- If a wafer robot's swing joint overruns at full speed, a loose steel dog slides along a curved channel and must be caught softly at its end. This part catches it.
- Energy: 4.6 J. The force should stay near 1.7 kN, to spare the dog.
- The channel has a mean radius of 48 mm, is 14 mm wide and 10.5 mm high, and is closed above. Each end is round, with a radius of 7 mm.
- The dog's face is flat and radial, 13.7 x 10.2 mm. It should first touch 20° before the centre of the round end.
- The part stays in place without the dog, and the channel's grease must not harm it.
- 15 to 35 °C.
- There is one at each end of the channel, as mirror images. That makes 400 a year, and one shape for both would be welcome.

To stop 4.6 J in about 6 mm takes 4.6 / 0.006 = 770 N on average, which leaves room for the force to climb toward 1.7 kN. Hard urethane can do that as a plain block, and it stands up to grease. I have it cut by water jet from 10 mm sheet, so it needs no mould. A laser would char urethane this thick and give off poisonous fumes.

Rubber doesn't shrink when it is squeezed; it has to go sideways. The buffer is 10 x 10 mm in a channel of 14 x 10.5 mm, so it fills two thirds of the section. It is about 24 mm long, the free room around it is 1010 mm³, and the dog takes up 14 x 10.5 = 147 mm³ with each millimetre. So the channel is full only after 6.9 mm, and the buffer has to give 6 mm. If it were 11 mm wide, the channel would be full after 5.4 mm, 0.6 mm short, and beyond that the force would shoot up. A buffer as wide as the channel would be almost solid from the start.

- It curves on the channel's 48 mm radius. Its round end rests in the channel's end, and its flat end faces the dog.
- Top and bottom are alike, so the same piece turned over fits the other end.
- Glue holds it to the channel.

The model, in build123d:

```python
"""Stop buffer. Its flat end, on +x, meets the dog; the channel leaves it nearly a third of its room to swell"""

from math import degrees
from build123d import *

DOG_R = 48
DOG_W = 14
BUFFER_W, BUFFER_T, BUFFER_ARC = 10, 10, 20  # a buffer at each end takes the 4.6 J of a swing at full speed in 6 mm, with 1.7 kN; it has room for 6.9, but 11 wide for only 5.4
CUT = Mode.SUBTRACT


def about(middle, size):
    return middle - size / 2, middle + size / 2


def block(x, y, z, mode=Mode.ADD, corner=0, along=Axis.Z):
    """A block over three spans, its edges along one axis rounded."""
    solid = Solid.make_box(*(max(s) - min(s) for s in (x, y, z)), Plane((min(x), min(y), min(z))))
    add(solid.fillet(corner, solid.edges().filter_by(along)) if corner else solid, mode=mode)


def prism(sketch, span, mode=Mode.ADD, plane=Plane.XY):
    extrude(plane.offset(min(span)) * sketch, amount=max(span) - min(span), dir=plane.z_dir, mode=mode)


def arc_slot(radius, sweep, width):
    """A slot about the z axis, its middle on +x."""
    with BuildSketch() as slot:
        SlotArc(Edge.make_circle(radius, start_angle=-sweep / 2, end_angle=sweep / 2), width)
    return slot.sketch


nose = BUFFER_ARC + degrees((DOG_W - BUFFER_W - 0.1) / 2 / DOG_R)
with BuildPart() as buffer:
    prism(arc_slot(DOG_R, 2 * nose, BUFFER_W), about(0, BUFFER_T))
    block((0, 2 * DOG_R), (-DOG_R, 0), about(0, BUFFER_T), CUT)

result = buffer.part
```
